Two belt motors in a robot's arm each need a mounting that can be shifted to tension the belt, so 1000 a year. Take the motor's axis as the origin and the tops of three supporting posts as z = 0. The posts are 16 mm across, tapped M5, at (42, -20), (42, 20) and (-42, 0). The one at (42, 20) has a flat on its far side, at x = 48.5, from the top down to z = -20, which may be pushed against.

The motor stands on top with its shaft pointing down. It has a 50 mm pilot, four M4 screws on a 70 mm circle at 45°, and weighs 1.8 kg. The belt pulls toward -x with up to 200 N. Allow at least 2 mm of travel each way. The fitter sets the tension with ordinary hand tools.

The motor must slide along x and then stay put. A flat plate with slots does that, and a bent tab carries the tension screw without a separate block. Both come from one piece of 4 mm DC01, laser cut, bent once and tapped.

The three slots are 10.5 x 5.5 mm, which gives M5 screws 2.75 mm of travel each way. The 50.4 mm hole clears the motor's pilot. At 4 mm the plate gives the M4 motor screws nearly six turns of thread, so no nuts are needed underneath.

The tab hangs down at x = 60 to 64, beyond the post with the flat. An M4 screw in it, 14 mm below the plate, pushes on that flat and draws the motor away from the belt. At 200 N the tab's bend sees 200 x 16 = 3200 N mm on a section of 66 x 4 mm, or 18 MPa.

The part in FreeCAD (millimetres):

```python
"""Motor plate. Slides on three posts; a screw in its tab pushes against one of them and tensions the belt."""

import math
import FreeCAD as App
import Part
from FreeCAD import Vector

PLATE_T, PLATE_SLOTS = 4, [(42, -20), (42, 20), (-42, 0)]


def polar(r, degrees):
    return r * math.cos(math.radians(degrees)), r * math.sin(math.radians(degrees))


def circle_of(pcd, count, start=0.0):
    return [polar(pcd / 2, start + 360 * k / count) for k in range(count)]


MOTOR_3_PILOT, MOTOR_3_PCD = 50, 70
SLOT_L = 10.5
SLOT_W = 5.5
PLATE_HALF, PLATE_NOSE, PLATE_TAB_X, PLATE_TAB_L, TENSION_Z = 33, -54, 64, 28, -14
TAP_D = 4  # Threads are plain
MOTOR_PLATE_TAPS = circle_of(MOTOR_3_PCD, 4, 45)
TENSION_TAP = Vector(PLATE_TAB_X, PLATE_SLOTS[1][1], TENSION_Z)


def slot(x, y, z, height):
    """A slot along x, centred on (x, y) and rising from z."""
    r, half = SLOT_W / 2, (SLOT_L - SLOT_W) / 2
    a, b = Vector(x - half, y - r, z), Vector(x + half, y - r, z)
    c, d = Vector(x + half, y + r, z), Vector(x - half, y + r, z)
    wire = Part.Wire([
        Part.LineSegment(a, b).toShape(),
        Part.Arc(b, Vector(x + half + r, y, z), c).toShape(),
        Part.LineSegment(c, d).toShape(),
        Part.Arc(d, Vector(x - half - r, y, z), a).toShape(),
    ])
    return Part.Face(wire).extrude(Vector(0, 0, height))


def motor_plate_blank(end):
    """The plate seen from above, drawn on to x = end."""
    z, height = -PLATE_TAB_L, 2 * PLATE_TAB_L
    corners = [(end, -PLATE_HALF), (end, PLATE_HALF), (-34, PLATE_HALF), (PLATE_NOSE, 10), (PLATE_NOSE, -10), (-34, -PLATE_HALF)]
    points = [Vector(x, y, z) for x, y in corners]
    blank = Part.Face(Part.makePolygon(points + points[:1])).extrude(Vector(0, 0, height))
    # the four upright edges at the nose
    nose = [e for e in blank.Edges if abs(e.CenterOfMass.z) < 0.001 and e.CenterOfMass.x < 0]
    blank = blank.makeFillet(6, nose)
    pilot = Part.makeCylinder(MOTOR_3_PILOT / 2 + 0.2, height, Vector(0, 0, z))
    return blank.cut([pilot] + [slot(x, y, z, height) for x, y in PLATE_SLOTS])


t, x, end = PLATE_T, PLATE_TAB_X, PLATE_T - PLATE_TAB_L


def side(px, pz):
    return Vector(px, -PLATE_HALF, pz)


def bend(r):
    """A point halfway round the bend between plate and tab."""
    dx, dz = polar(r, 45)
    return side(x - 2 * t + dx, -t + dz)


profile = Part.Wire([
    Part.LineSegment(side(PLATE_NOSE, 0), side(x - 2 * t, 0)).toShape(),
    Part.Arc(side(x - 2 * t, 0), bend(t), side(x - t, -t)).toShape(),
    Part.LineSegment(side(x - t, -t), side(x - t, end)).toShape(),
    Part.LineSegment(side(x - t, end), side(x, end)).toShape(),
    Part.LineSegment(side(x, end), side(x, -t)).toShape(),
    Part.Arc(side(x, -t), bend(2 * t), side(x - 2 * t, t)).toShape(),
    Part.LineSegment(side(x - 2 * t, t), side(PLATE_NOSE, t)).toShape(),
    Part.LineSegment(side(PLATE_NOSE, t), side(PLATE_NOSE, 0)).toShape(),
])
plate = Part.Face(profile).extrude(Vector(0, 2 * PLATE_HALF, 0))
plate = plate.common(motor_plate_blank(x))

taps = [Part.makeCylinder(TAP_D / 2, t + 1, Vector(px, py, -0.5)) for px, py in MOTOR_PLATE_TAPS]
taps.append(Part.makeCylinder(TAP_D / 2, t + 1, TENSION_TAP + Vector(0.5, 0, 0), Vector(-1, 0, 0)))
plate = plate.cut(taps).removeSplitter()

result = plate
Part.show(result)
```
